This is the main member of a trailing arm that carries one driven wheel of a luggage robot. All positions are from the wheel's axle, forward and up.

- Gear motor: bolted to the inboard face, with a 50 mm centring spigot 2.5 mm high and four M6 screws on a 74 mm circle at 45 degrees.
- The wheel's hub starts 12 mm outboard of the gear motor's face.
- Pivot: a sleeve of 22 mm outside diameter, welded in, at 150 forward and 30 down.
- Spring: its seat is welded on 90 forward, with its underside 10 below the axle. It pushes down with 515 N, and with about 710 N when the arm is fully up.
- Travel stops: a tab lies on the arm from 63 to 104 behind the axle, with its underside 11.5 above it.
- The tyre's middle is 41 mm outboard of the gear motor's face. It carries 250 N, and 175 N sideways at the floor; with the arm fully up, about 370 N and 260 N. The axle is 75 mm above the floor.
- 60 a year; splashes from wet floors.

Every interface lies in or on one upright plane, so a flat plate can join them all. Laser cutting gives the outline, and its edges serve as the seats for spring and stop tab.

The plate is 8 mm S355, which leaves 4 mm to the wheel's hub. Sideways scrub is the load that matters. At the edge of the pivot boss, 175 N x 130 mm bends a section 40 mm high and 8 thick (427 mm³) to 53 MPa. Twist from the tyre adds about 23 MPa of shear. With the arm fully up, 260 N sideways and 370 N on the tyre raise these to about 79 MPa and at most 34 MPa, still far below the 355 MPa at which the steel yields.

Round the axle the plate is a disc of 50 mm radius, which leaves about 10 mm of steel outside the motor's 6.6 mm screw holes. A 40 mm deep bar runs forward to a boss of 20 mm radius round the pivot. A tapering tail runs back to the stop tab.

The 50 mm bore locates the gear motor, so it is cut small and finished on the mill. The sleeve's hole is 22.2 mm, an easy fit for welding. Zinc plating follows once the arm is welded.

The model, in build123d:

```python
"""Arm plate. Drawn flat about the axle: x runs forward and y up."""

import math
from build123d import *

FLOOR_Z = 128
WHEEL_D = 150
AXLE_Z = WHEEL_D / 2
PIVOT_Y = 150
PIVOT_Z = 45
SWING = 6  # degrees that the arm swings up from its place on a level floor; this lifts the tyre by 15, and a 1:12 ramp takes 11
GEAR_PILOT = 50
GEAR_PCD = 74
ARM_T = 8
ARM_R = 50
ARM_BOSS = 20
ARM_TAIL = -104
ARM_END = 15
SLEEVE_D = 22
BUFFER_TIP = 21
BUFFER_H = 10
BUFFER_Y = -80
STOP_TAB = (54, 41, 6)
TAIL_UP = round((FLOOR_Z - BUFFER_H - PIVOT_Z) * math.cos(math.radians(SWING)) - (PIVOT_Y - BUFFER_Y + BUFFER_TIP / 2) * math.sin(math.radians(SWING)) - STOP_TAB[2], 1)
TAIL_Z = PIVOT_Z + TAIL_UP
CLEARANCE = {3: 3.4, 4: 4.5, 5: 5.5, 6: 6.6, 8: 9}
GEAR_BOLTS = list(PolarLocations(GEAR_PCD / 2, 4, 45))

low, high, pivot = PIVOT_Z - ARM_BOSS, PIVOT_Z + ARM_BOSS, (PIVOT_Y, PIVOT_Z - AXLE_Z)
outline = [(ARM_TAIL, TAIL_Z), (ARM_TAIL, TAIL_Z - ARM_END), (0, low), (PIVOT_Y, low), (PIVOT_Y, high), (0, high), (0, TAIL_Z)]
with BuildPart() as plate:
    with BuildSketch() as plan:
        with Locations((0, -AXLE_Z)):
            Polygon(*outline, align=None)
        Circle(ARM_R)
        with Locations(pivot):
            Circle(ARM_BOSS)
        fillet([v for v in plan.vertices() if 1 < abs(v.X) < ARM_R], 20)
        Circle(GEAR_PILOT / 2, mode=Mode.SUBTRACT)  # centres the gearhead
        with Locations(GEAR_BOLTS):
            Circle(CLEARANCE[6] / 2, mode=Mode.SUBTRACT)
        with Locations(pivot):
            Circle(SLEEVE_D / 2 + 0.1, mode=Mode.SUBTRACT)
    extrude(amount=ARM_T)

result = plate.part
```
